An operator's console hangs on the side rail of a conveyor. This part is its sloping desk and front, and holds a touch panel and a button station side by side.

Datum: the rail's face, and the console's underside.
- A vertical back sheet, 2 thick and 147 high, lies on the rail's face. The part is joined to it and to two end plates for good.
- Both units have bezels 140 × 104. Bodies behind them: 118 × 92 × 30 deep and 118 × 76 × 40 deep, with a terminal strip 10 deeper near the lower edge. Each is held by four M3 from behind, on 130 × 80.
- A flat cover closes the underside. Two of its M4 screws enter this part, 100 from the rail and 270 apart.
- Stay within 130 of the rail, or people walk into it.
- The emergency stop on the desk is struck by hand.
- 12 a year.

Desk and front are folded from one 2 mm DC01 sheet, so the operator meets bends instead of seams. From the back it has an upstand of 16 for the weld, the desk sloping at 20°, a front 60 high and a lip of 24 turned in underneath. The lip takes two pressed-in nuts for the cover.

The desk runs from 4 to 115 mm off the rail, so its slope is 118 mm long and the 104 mm bezels fit with 7 mm above and below. The length of 310 takes both bezels with 8 mm between them.

The front's height comes from the deeper unit: near its lower edge the terminal strip reaches 50 mm behind the desk, and still clears the underside by about 20 mm.

The openings are 1 mm larger than the bodies, and the bezels cover their edges. Folds and end plates stiffen the desk under the emergency stop. It is cut, bent, welded and then powder coated.

The model, in CadQuery:

```python
"""Console hood. Upstand, slope, front and lip, folded from one sheet."""

from math import cos, radians, sin, tan
import cadquery as cq

CONSOLE_L = 310
CONSOLE_DEEP = 115
CONSOLE_FRONT = 60
CONSOLE_SLOPE = 20
CONSOLE_T = 2
CONSOLE_LIP = 24
CONSOLE_UPSTAND = 16
CONSOLE_COVER_HOLES = (270, 85)
PANEL_X = -74
PANEL_BODY = (118, 92, 30)
PANEL_HOLES = (130, 80)
STATION_X, STATION_BODY = 74, (118, 76, 40)
CLEAR = {3: 3.4, 4: 4.5, 5: 5.5, 6: 6.6, 8: 9}
CLINCH_HOLE = 5.4
Z = cq.Vector(0, 0, 1)
SIDES = (-1, 1)


def grid(dx, dy):
    return [(a * dx / 2, b * dy / 2) for a in SIDES for b in SIDES]


def folded_sheet(t, length, *corners):
    """Sheet folded with an inside radius of t: one face runs through the corners, and the metal lies to its right."""
    face = [cq.Vector(*corner) for corner in corners]
    rights = [(b - a).normalized().cross(Z) for a, b in zip(face, face[1:])]
    turns = list(zip(rights[:1] + rights, rights + rights[-1:]))
    back = [corner + (a + b) * (t / (1 + a.dot(b))) for corner, (a, b) in zip(face, turns)]
    outline = [(p.x, p.y) for p in back + face[::-1]]
    sheet = cq.Workplane("YZ").polyline(outline).close().extrude(length / 2, both=True)
    for *pair, (a, b) in list(zip(face, back, turns))[1:-1]:
        for corner, r in zip(pair, (t, 2 * t) if a.cross(b).z > 0 else (2 * t, t)):
            sheet = sheet.edges(cq.selectors.NearestToPointSelector((0, corner.x, corner.y))).fillet(r)
    return sheet


def desk_height(y):
    return CONSOLE_FRONT + (CONSOLE_DEEP - y) * tan(radians(CONSOLE_SLOPE))


def on_desk(x):
    """A place on the hood's slope, whose y runs downhill."""
    middle = CONSOLE_DEEP / 2 + CONSOLE_T
    slope = radians(CONSOLE_SLOPE)
    return cq.Plane((x, middle, desk_height(middle)), (1, 0, 0), (0, sin(slope), cos(slope)))


CONSOLE_COVER_SCREWS = [(x, CONSOLE_DEEP / 2 + y) for y, x in grid(*CONSOLE_COVER_HOLES[::-1])]

face = 2 * CONSOLE_T
corners = [(face, desk_height(face) + CONSOLE_UPSTAND), (face, desk_height(face)), (CONSOLE_DEEP, CONSOLE_FRONT), (CONSOLE_DEEP, 0), (CONSOLE_DEEP - CONSOLE_LIP, 0)]
hood = folded_sheet(CONSOLE_T, CONSOLE_L, *corners)
for x, body in ((PANEL_X, PANEL_BODY), (STATION_X, STATION_BODY)):
    window = (
        cq.Workplane(on_desk(x))
        .rect(body[0] + 1, body[1] + 1)
        .extrude(-CONSOLE_T)
        .edges(cq.selectors.ParallelDirSelector(on_desk(x).zDir))
        .fillet(1)
    )
    screws = cq.Workplane(on_desk(x)).pushPoints(grid(*PANEL_HOLES)).circle(CLEAR[3] / 2).extrude(-CONSOLE_T)
    hood = hood.cut(window).cut(screws)
hood = hood.cut(cq.Workplane("XY").pushPoints(CONSOLE_COVER_SCREWS[2:]).circle(CLINCH_HOLE / 2).extrude(CONSOLE_T))

result = hood
```
